- Rear half of an actuator's belt case: it guards fingers and keeps solids of 1 mm and more off the belt (IP40). It comes off for belt service.
- Datum: the seam with the front half and the middle of its outline, 134 x 282 mm with 16 mm corner radii.
- Front half: M6 threads at (±61, ±71) and (0, ±135) mm, and two 6 mm pins at (±61, 0) that stand out by 5 mm.
- Inside: two pulleys, up to 67 mm across, at (0, -79) and (0, 73.5). They and their shafts reach 32 mm behind the seam. The upper one moves by 3 mm down and 2 mm up.
- No screw head may stand out behind the case.
- Carries no drive load. Dry indoor air.
- 500 yearly.

With 500 a year, a casting die would be spread over few pieces, so the cover is milled from 6061-T6 plate and anodised black to match a visible case.

It is 45 mm deep. Behind a 6 mm floor that leaves 39 mm inside, 7 mm more than the shafts need. The walls are 6 mm, and the pocket's corners have an 8.5 mm radius for a stout cutter.

Each M6 screw sits in a notch 19 mm wide and 9 mm deep, open to the nearest edge. Head and washer are 7.6 mm high together, so they stay below the back. Lugs of 12.5 mm radius carry the notches; those at the sides end 48.5 mm from the middle, well clear of the pulleys.

One pin enters a round hole, the other a slot drawn out by 1.5 mm toward the first. The two halves line up, while an error in the pins' distance does no harm.

CAD program (FreeCAD, mm):

```python
"""Belt cover. z = 0 is the seam, and z points to the back; x = y = 0 is the lower pulley's axis, 79 mm below the middle of the outline."""

import math
import FreeCAD as App
import Part
from FreeCAD import Vector

AXIS_Z = 62
LEAD_IN = 0.5
CLEAR = {4: 4.5, 5: 5.5, 6: 6.6, 8: 9, 10: 11}
CASE_W, CASE_H, CASE_DEPTH, CASE_R, CASE_EDGE = 134, 282, 85, 16, 1
CASE_MID = CASE_H / 2 - AXIS_Z
HOUSING_T = 40  # the seam to the cover
COVER_T = CASE_DEPTH - HOUSING_T
CASE_WALL = 6
COVER_FLOOR = 6
POCKET_R = 8.5
RIM, SIDE_SCREW_PITCH, COVER_M = 6, 142, 6
LUG_R = 7
NOTCH_W, NOTCH_DEPTH = 19, 9
NOTCH_LUG_R = NOTCH_W / 2 + 3
DOWEL_D = 6
DOWEL_L, DOWEL_SLIP, DOWEL_SLOT = 45, 0.03, 1.5  # they guide the cover over 4 mm, one of them in a slot
DOWEL_SEAT_L, DOWEL_DRILL = DOWEL_L - HOUSING_T + 1, DOWEL_D - 0.2
DOWEL_DRILL_L = DOWEL_SEAT_L + 2
COVER_SCREWS = [*((s * (CASE_W / 2 - RIM), CASE_MID + t * SIDE_SCREW_PITCH / 2) for s in (-1, 1) for t in (-1, 1)),
                *((0, CASE_MID + t * (CASE_H / 2 - RIM)) for t in (-1, 1))]
DOWELS = [(s * (CASE_W / 2 - RIM), CASE_MID) for s in (-1, 1)]


def drilled(d, depth):
    """A blind hole up from z = 0, with the point of a 140 degree drill."""
    tip = Part.makeCone(d / 2, 0, point(d), Vector(0, 0, depth))
    return Part.makeCylinder(d / 2, depth).fuse(tip)


def point(d):
    return d / 2 * math.tan(math.radians(20))


def joined(arcs):
    """The face within a ring of three-point arcs, with straight lines between them."""
    edges = []
    for i, arc in enumerate(arcs):
        last = arcs[i - 1][2]
        if last.distanceToPoint(arc[0]) > 1e-6:
            edges.append(Part.LineSegment(last, arc[0]).toShape())
        edges.append(Part.Arc(*arc).toShape())
    return Part.Face(Part.Wire(edges))


def slot_face(a, b, width):
    """A slot with its end arcs centred on a and b."""
    along = (b - a).normalize() * (width / 2)
    side = Vector(-along.y, along.x, 0)
    return joined([(b - side, b + along, b + side), (a + side, a - along, a - side)])


def lug_arcs(centre, r, along, inward):
    """A lug on the pocket's wall, with a fillet on either side."""
    run = math.sqrt((r + POCKET_R) ** 2 - POCKET_R ** 2)
    fillets = []
    for s in (-1, 1):
        wall = centre + along * (s * run)
        middle = wall + inward * POCKET_R
        touch = centre + (middle - centre) * (r / (r + POCKET_R))
        bisector = ((wall - middle) + (touch - middle)).normalize()
        fillets.append((wall, middle + bisector * POCKET_R, touch))
    before, after = fillets
    return [before, (before[2], centre + inward * r, after[2]), (after[2], after[1], after[0])]


def case_pocket(lug_r):
    """The room for the belt, with a lug at each screw and dowel"""
    half_w, half_h = CASE_W / 2 - CASE_WALL, CASE_H / 2 - CASE_WALL
    lugs = [(Vector(x, y, 0), lug_r) for x, y in COVER_SCREWS] + [(Vector(x, y, 0), LUG_R) for x, y in DOWELS]
    arcs = []
    for along, half, reach in ((Vector(1, 0, 0), half_w, half_h), (Vector(0, 1, 0), half_h, half_w),
                               (Vector(-1, 0, 0), half_w, half_h), (Vector(0, -1, 0), half_h, half_w)):
        inward = Vector(-along.y, along.x, 0)
        wall = Vector(0, CASE_MID, 0) - inward * reach
        on_wall = [(c, r) for c, r in lugs if abs((c - wall).dot(inward)) < 1e-6]
        for c, r in sorted(on_wall, key=lambda lug: lug[0].dot(along)):
            arcs += lug_arcs(c, r, along, inward)
        corner = wall + along * half
        middle = corner + (inward - along) * POCKET_R
        arcs.append((corner - along * POCKET_R,
                     middle + (along - inward).normalize() * POCKET_R,
                     corner + inward * POCKET_R))
    return joined(arcs)


def cover_notch(x, y):
    """Open to the nearest edge."""
    way = Vector(x, 0, 0).normalize() if x else Vector(0, y - CASE_MID, 0).normalize()
    screw = Vector(x, y, 0)
    return slot_face(screw, screw + way * NOTCH_W, NOTCH_W)


def dowel_slot():
    """Drawn out toward the other dowel"""
    centre, reach = Vector(*DOWELS[1], 0), Vector(DOWEL_SLOT / 2, 0, 0)
    return slot_face(centre - reach, centre + reach, DOWEL_D + DOWEL_SLIP)


pocket, slot = case_pocket(NOTCH_LUG_R), dowel_slot()
notches = [cover_notch(x, y) for x, y in COVER_SCREWS]

cover = Part.makeBox(CASE_W, CASE_H, COVER_T, Vector(-CASE_W / 2, CASE_MID - CASE_H / 2, 0))
cover = cover.makeFillet(CASE_R, [e for e in cover.Edges if abs(e.CenterOfMass.z - COVER_T / 2) < 0.01])
cover = cover.makeChamfer(CASE_EDGE, [e for e in cover.Edges if e.CenterOfMass.z > COVER_T - 0.01])

cover = cover.cut(slot.extrude(Vector(0, 0, DOWEL_SEAT_L)))
dowel = Vector(*DOWELS[0], 0)
cover = cover.cut(Part.makeCylinder((DOWEL_D + DOWEL_SLIP) / 2, DOWEL_SEAT_L, dowel))
cover = cover.cut(drilled(DOWEL_DRILL, DOWEL_DRILL_L).translated(dowel))
seam = min(cover.Faces, key=lambda f: f.CenterOfMass.z)
rims = [w for w in seam.Wires if not w.isSame(seam.OuterWire)]
cover = cover.makeChamfer(LEAD_IN, [e for w in rims for e in w.Edges])

cover = cover.cut(pocket.extrude(Vector(0, 0, COVER_T - COVER_FLOOR)))
for notch in notches:
    cover = cover.cut(notch.translated(Vector(0, 0, COVER_T - NOTCH_DEPTH)).extrude(Vector(0, 0, NOTCH_DEPTH)))
for x, y in COVER_SCREWS:
    cover = cover.cut(Part.makeCylinder(CLEAR[COVER_M] / 2, COVER_T, Vector(x, y, 0)))

result = cover
Part.show(result)
```
